Four posts join the table of an orbital shaker to the carrier that drives it, through openings in a fixed deck.
- Datum: the carrier's top face, z = 0, on the post's axis. The table's underside is at z = 34.26 mm.
- An M5 × 25 countersunk screw comes up through the 12.7 mm carrier, an M4 × 12 down through the 3.42 mm table.
- The post circles at 15 mm radius inside a 54 mm opening, whose edge lies at z = 10.3 to 11.5. Keep 2 mm clear.
- A rubber drip collar, 13.5 mm bore and 3 mm thick, must grip the post with its underside at z = 16.7 and not slide down.
- Load per post: 63 N sideways at the table, in a direction that keeps turning, with 150 N down to 66 N up.
- Spills and 70% ethanol reach it.
- 4,000 a year.

Each post is turned from 15.875 mm hexagon bar, so the lower 16.7 mm needs no milling and gives a spanner its flats while the M5 screw is tightened. Aluminium 6061 doesn't rust where spills reach it.

The hexagon's corners reach 9.2 mm from the axis. With the 15 mm orbit that makes 24.2 mm, which leaves 2.8 mm inside the 27 mm radius of the opening.

Above the hexagon the post is 14 mm round. The collar's 13.5 mm bore stretches over it and seals, which it would not do on flats, and the step holds the collar at its height. A 0.4 mm chamfer at the top helps it on.

The screws enter 12.3 mm and 8.6 mm; the threads are 13.6 and 10.5 mm deep, so neither screw bottoms. About 3.4 mm of solid metal stays between the holes.

Bending at the foot is 63 × 34.3 / 416 = 5 N/mm², so strength doesn't set the size.

The part in build123d (millimetres):

```python
"""Post."""

from build123d import *

HEIGHT = 120
FLOOR_Z = 10
PAN_T = 1.52
PAN_FLOOR_Z = FLOOR_Z + PAN_T
TABLE_T = 3.42
PILLAR_H = 16.5
POST_AF = 15.875
POST_D = 14
CHASSIS_Z = PAN_FLOOR_Z + PILLAR_H
MAIN_BEARING = (15, 32, 9)
HOUSING_LIP = 2
SPACER_H = 4
STACK = 2 * MAIN_BEARING[2] + SPACER_H
SHOULDER_Z = CHASSIS_Z + HOUSING_LIP + STACK
PIN_Z = 21
CARRIER_T = 12.7
CARRIER_LIP = 3.4
CARRIER_Z = SHOULDER_Z + PIN_Z - CARRIER_LIP
POST_Z = CARRIER_Z + CARRIER_T
POST_H = HEIGHT - TABLE_T - POST_Z
DRIP_Z = 99
PITCH = {3: 0.5, 4: 0.7, 5: 0.8, 6: 1, 8: 1}
LOW = (Align.CENTER, Align.CENTER, Align.MIN)


def revolved(outline):
    """A solid of revolution about z, from (radius, z) corners."""
    with BuildPart() as solid:
        with BuildSketch(Plane.XZ):
            Polygon(*outline, align=None)
        revolve(axis=Axis.Z)
    return solid.part


def drill_depth(d, thread):
    return thread + 3 * PITCH[d]


def tapped(d, thread):
    """A blind tapped hole, down from z = 0."""
    r, depth = (d - PITCH[d]) / 2, drill_depth(d, thread)
    return revolved([(0, 0), (d / 2, 0), (d / 2, -thread), (r, -thread), (r, -depth), (0, -depth - 0.6 * r)])


def hexagon(bore, across, height):
    with BuildPart() as piece:
        with BuildSketch():
            RegularPolygon(across / 2, 6, major_radius=False)
            if bore:
                Circle(bore / 2, mode=Mode.SUBTRACT)
        extrude(amount=height)
    return piece.part


POST_THREADS = {4: 10.5, 5: 13.6}

with BuildPart() as post:
    add(hexagon(0, POST_AF, DRIP_Z - POST_Z))
    Cylinder(POST_D / 2, POST_H, align=LOW)
    chamfer(post.edges().sort_by(Axis.Z)[-1], 0.4)
    for place, d in ((Pos(0, 0, POST_H), 4), (Rot(180, 0, 0), 5)):
        with Locations(place):
            add(tapped(d, POST_THREADS[d]), mode=Mode.SUBTRACT)

result = post.part
```
